- Carries a hand knob's rotation back to a tuning capacitor's insulated coupling. Torque up to 0.2 N m.
- Datum: front face of the instrument panel, on the shaft axis.
- Knob: 6 mm bore from 4.5 to 14.5 mm in front; M3 set screw 10 mm in front.
- Panel bush: 6.1 mm bore, ending 10 mm behind. Its rear mouth is 7.5 mm wide.
- Coupling: 6 mm bore starting 120 mm behind; M3 set screw at 125 mm. The shaft must end by 130 mm, short of the flexing middle.
- Both set screws point the same way.
- A pull on the knob must be stopped within 0.4 mm.
- A fixed frame stands 8.5 mm from the axis, between 45 and 120 mm behind.
- Dry room air; 300 a year.

The shaft is turned from stainless 303, which cuts freely and needs no plating where it runs in the bush. It is 144 mm long, from 14 mm in front of the panel to 130 mm behind.

Both ends are 5.95 mm in diameter, to slide into the 6 mm bores. Between them the shaft is 7.938 mm, a stock bar size that leaves 4.5 mm to the frame. The front shoulder sits 0.3 mm behind the bush. Being wider than the 7.5 mm mouth, it bears on the bush's rim and stops a pull. The rear shoulder stays 1 mm short of the coupling.

A flat 9 mm long at each end, 2.5 mm from the axis, takes the set screw. It stops slip and keeps the screw's burr out of the bore. Both flats face the same way, and the ends have 0.3 mm chamfers.

The part in build123d (millimetres):

```python
"""Tune shaft. z = 0 is its front end, 14 mm in front of the panel's face; the shaft runs back along -z."""

from build123d import *

BORE, SPINDLE, FLAT, FLAT_L, SPINDLE_OUT = 6, 5.95, 2.5, 9, 14  # 6 mm knob spindles
BUSH_L = 10
TUNE_Y = 153
JOURNAL = 17
COUPLING_L = 26
COUPLING_GAP = 6
EXTENSION_D, END_PLAY = 7.938, 0.3
DOWN = (Align.CENTER, Align.CENTER, Align.MAX)
CUT = Mode.SUBTRACT


def extension_length(capacitor_y):
    return SPINDLE_OUT + capacitor_y - JOURNAL - COUPLING_GAP


EXTENSION_NOSE, EXTENSION_TAIL = SPINDLE_OUT + BUSH_L + END_PLAY, (COUPLING_L - COUPLING_GAP) / 2 + 1
length = extension_length(TUNE_Y)

with BuildPart() as shaft:
    Cylinder(SPINDLE / 2, length, align=DOWN)
    chamfer(shaft.edges().filter_by(GeomType.CIRCLE), 0.3)
    with Locations((0, 0, -EXTENSION_NOSE)):
        Cylinder(EXTENSION_D / 2, length - EXTENSION_NOSE - EXTENSION_TAIL, align=DOWN)
    with Locations((FLAT + 1, 0, 0), (FLAT + 1, 0, -length)):
        Box(2, BORE, 2 * FLAT_L, mode=CUT)

result = shaft.part
```
